- Joins the front of a 185 kg switch to the two steel angles of its hanger, and shows the rating plate.
- Datum: midway between two M12 bolts, 114 mm apart and level. They clamp this part against bosses on the tank, under 24 mm washers.
- The undersides of the angles' flat tops lie 95 mm above the datum. Their outer lips point down, 202 mm apart inside, with an inside bend radius of 4 mm.
- Rating plates come in two sizes. Rivets: x = ±57 at 18 and 82 mm up, or x = ±38 at 8 mm down and 82 mm up.
- Load: the rear bolts are 556 mm behind. Weight and a 520 N hook-stick pull give 1,800 × 354/556 + 520 × 812/556 ≈ 1.9 kN. The pull is 315 mm off centre, so one bolt may see 950 + 520 × 315/114 ≈ 2.4 kN.
- Outdoors, for decades.
- 2,000 a year.

Weight and pull act in the plane of this part, so a flat plate is enough: 5 mm S235, laser-cut, welded to the angles and galvanised with them.

- **Outline:** the top is 202 mm wide and fits between the angles' lips. Its corners have a 5 mm radius, to clear the 4 mm bends. The bolts are only 114 mm apart, so the sides run in to 156 mm at the foot.
- **Bolt holes, 13.5 mm:** they leave room for zinc and for the hanger's weld distortion.
- **Foot:** the bolts hang on the metal under their holes, which is 16 − 6.75 = 9.25 mm deep. One bolt shears it at 2,400 / (2 × 9.25 × 5) ≈ 26 MPa, far below yield.
- **Rivet holes:** eight of 3.5 mm, drilled, serve both plates. The row at 18 mm clears the washers, which reach up 12 mm.

The part in OpenSCAD (millimetres):

```openscad
// Front hanger leg.

$fn = 96;
eps = 0.01;

SIDES = [-1, 1];
HANGER_X = 105;
HANGER_TOP = 518;
ANGLE_T = 4;
HANGER_BOLT_X = 57;
HANGER_BOLT_Z = 419;
LEG_T = 5;
LEG_FOOT = 78;
LEG_BELOW = 16;
RIVET_HOLE = 3.5;
RIVET_HOLES = [for (p = [[HANGER_BOLT_X, 18], [38, -8]], s = SIDES, z = [p[1], 82]) [s * p[0], z]];  // for rating plates of two sizes

top = HANGER_TOP - ANGLE_T - HANGER_BOLT_Z;
x = HANGER_X - ANGLE_T;
foot_r = 3;
top_r = 5;
lean = atan((x - LEG_FOOT) / (top + LEG_BELOW));  // of the sides, from upright

module outline() {
    hull()
        for (s = SIDES) {
            translate([s * (LEG_FOOT - foot_r / tan((90 + lean) / 2)), -LEG_BELOW + foot_r])
                circle(r = foot_r);
            translate([s * (x - top_r / tan((90 - lean) / 2)), top - top_r])
                circle(r = top_r);
        }
}

module holes(d, places) {
    for (p = places)
        translate([p[0], p[1], -eps])
            cylinder(d = d, h = LEG_T + 2 * eps);
}

difference() {
    linear_extrude(LEG_T) outline();
    holes(13.5, [for (s = SIDES) [s * HANGER_BOLT_X, 0]]);
    holes(RIVET_HOLE, RIVET_HOLES);
}
```
